A shaded-pole motor starts only if the flux in part of each pole lags behind the rest. This part causes that lag in a stirrer's motor. Radii are from the shaft's axis.

- It surrounds an iron tooth 30.5 mm long, which stands from a floor at 24.2 mm radius to the stator's bore at 22.25 mm. The tooth is 4.85 mm wide at the bore and 3.6 mm at the floor.
- The notch on one side is 3.15 to 4.2 mm wide. On the other, the floor ends after 2.8 mm.
- It is fitted from the bore, and must not come loose in 3,000 hours.
- The rotor turns inside it, at 21.9 mm radius.
- Past the ends of the tooth, coil insulation begins at 24.5 mm radius.
- It carries induced 60 Hz current without a break, next to windings that may reach 130 °C.
- Four go into each motor, 12,000 a year.

The lag comes from current circling the tooth, so the part is a closed frame of copper ETP. I stamp it in one piece, because a joint would add resistance. Its 3 x 2 mm section gives the current 6 mm².

The blank's opening is 5 x 32.1 mm. It drops over the 4.85 mm tooth and leaves 0.8 mm at each end of the stack. The tooth is narrower at its root, so I use that to hold the ring. Peening thins the copper from 2 to 1.6 mm and widens each leg to about 6 / 1.6 = 3.75 mm. The legs then grip under the tooth from both sides, without any other fastening.

Peening also curves the ring to the bore. Its inner face ends at 22.6 mm radius, 0.7 mm clear of the rotor. Its outer face lies on the floor at 24.2 mm, so the end bars pass 0.3 mm inside the coil insulation.

The model, in build123d:

```python
"""Shading ring. The origin is at mid-tooth on the notch floor, 24.2 mm from the shaft's axis; Y runs along the shaft and Z points away from it."""

from math import sqrt
from build123d import *

STACK = 30.5
SHADE_FLOOR = 24.2
SHADE_TOOTH = 5
SHADE_L = STACK + 1.6
SHADE_BAR = 3
SHADE_T = 2
SHADE_SET_T, DOVETAIL, DOVETAIL_X = 1.6, 18, 22  # each ring is peened down to the bore's curve and spreads in its notches
SHADE_BLANK_Z = sqrt(SHADE_FLOOR**2 - (SHADE_TOOTH / 2 + SHADE_BAR)**2) - SHADE_FLOOR - SHADE_T  # the flat ring lands on its outer edges
peened = True

thickness = SHADE_FLOOR - DOVETAIL_X if peened else SHADE_T
face = Plane.XY.offset(-thickness if peened else SHADE_BLANK_Z)
with BuildPart() as ring:
    with BuildSketch(face):
        RectangleRounded(SHADE_TOOTH + 2 * SHADE_BAR, SHADE_L + 2 * SHADE_BAR, SHADE_BAR)
    extrude(amount=thickness, taper=-DOVETAIL * peened)
    with BuildSketch(face):
        RectangleRounded(SHADE_TOOTH, SHADE_L, SHADE_T / 2)
    extrude(amount=thickness, taper=DOVETAIL * peened, mode=Mode.SUBTRACT)
    if peened:
        with BuildSketch(Plane.XZ), Locations((0, -SHADE_FLOOR)):
            Circle(SHADE_FLOOR)
            Circle(SHADE_FLOOR - SHADE_SET_T, mode=Mode.SUBTRACT)
        extrude(amount=SHADE_L, both=True, mode=Mode.INTERSECT)

result = ring.part
```
